Dealers must be able to take the thumb off this robot hand without a press, and the thumb hangs on this one pin. Take z along the pin from the middle of the hinge.

The thumb's aluminium arm is 24.4 mm wide, z ±12.2, and nothing may stick out of it. Its bore is 3 mm. Two fixed lugs stand in slots of the arm, from z 6.55 to 9.6 on each side, with bronze bushes of 3.04 mm bore. A bronze wheel with a 3 mm bore fills z ±2.5 and turns with the arm. An M2 threaded hole in the arm meets the bore from the side at z 4.5.

The pin stays still in the arm and turns in the bushes through 90°. Gripping puts up to 220 N on it at one lug. Dry, greased, 300 a year.

A press fit is ruled out, so the pin is ground to 2.99 mm: it slides through the 3 mm bores by hand, yet has little play. It is 24.4 mm long and ends flush with the arm.

The M2 hole is the place to lock it. I turn a waist there, 2.4 mm in diameter and 2.2 mm wide, centred on z 4.5. A set screw in the waist stops the pin from sliding or turning, and any burr it raises stays below the running diameter, so the pin still comes out.

The waist lies inside the arm, between wheel and lug, away from the shear planes. There the full section takes the 220 N; even on one plane that is only 31 MPa.

The bushes rub on the pin, so it is 420 stainless, hardened to 52 HRC before grinding. A small lead at one end helps it find the bores.

CAD program (CadQuery, mm):

```python
"""Hinge pin."""

import cadquery as cq

ARM_HALF = 12.2
HINGE_PIN_D, HINGE_WAIST_D, HINGE_WAIST_W, HINGE_SCREW_Z = 2.99, 2.4, 2.2, 4.5  # the pin goes in and out by hand; a set screw in its waist keeps it


r, waist, half, low, high = HINGE_PIN_D / 2, HINGE_WAIST_D / 2, ARM_HALF, HINGE_SCREW_Z - HINGE_WAIST_W / 2, HINGE_SCREW_Z + HINGE_WAIST_W / 2

result = (
    cq.Workplane("XZ")
    .polyline([(0, -half), (r - 0.2, -half), (r, 0.4 - half), (r, low), (waist, low), (waist, high), (r, high), (r, half), (0, half)])
    .close()
    .revolve(360, (0, 0), (0, 1))
)
```
